Equipment plates in the body of an indoor service robot are stacked on posts, and this post sets a distance of 166.5 mm between the upper face of one plate and the underside of the next. From the lower face an M8 stud stands up 11 mm on the post's axis; the next plate, 4 or 5 mm thick with a Ø9 hole, has to be clamped on top by an M8 lock nut 9.2 mm high or by another of these posts, and equipment leaves a space 30 mm across. A push on the robot's shoulders loads each post with 430 N along its axis, either way, and 28 N sideways, it must be tightened from the side, and 480 are needed a year.

With 480 a year, all alike and round, this is a bar-fed lathe part. I take Ø16 bright bar in free-cutting steel.

The post repeats itself: an M8 thread in a hole 15 mm deep below, which swallows the 11 mm stud, and a 15 mm stud on top. Through a 5 mm plate, 10 mm remains for the nut.

The sideways load bends the post into an S, with 28 N x 83 mm = 2.3 N·m at each end. The thread should not carry that, so the end faces must stay shut. Tightening to 10 N·m clamps with about 6 kN, and a Ø16 face then opens only at some 6,000 N x 2 mm = 12 N·m.

A 5.5 mm cross hole, 40 mm up, takes a tommy bar, so the post needs no spanner flats. Both ends have 0.5 mm chamfers.

The model, in OpenSCAD:

```openscad
// High pillar.

$fn = 96;

PILLAR_D = 16;
HIGH_PILLAR = 166.5;
eps = 0.01;

// A profile of (radius, z), revolved about z.
module pillar(length) {
    r = PILLAR_D / 2;
    rotate_extrude()
        polygon([
            [0, 0], [r - 0.5, 0], [r, 0.5],
            [r, length - 0.5], [r - 0.5, length],
            [4, length], [4, length + 14],
            [3, length + 15], [0, length + 15]
        ]);
}

difference() {
    pillar(HIGH_PILLAR);

    translate([0, 0, -eps])
        cylinder(d = 8, h = 15 + eps);

    translate([0, 0, 40])
        rotate([0, 90, 0])
            cylinder(d = 5.5, h = PILLAR_D + 2 * eps, center = true);
}
```
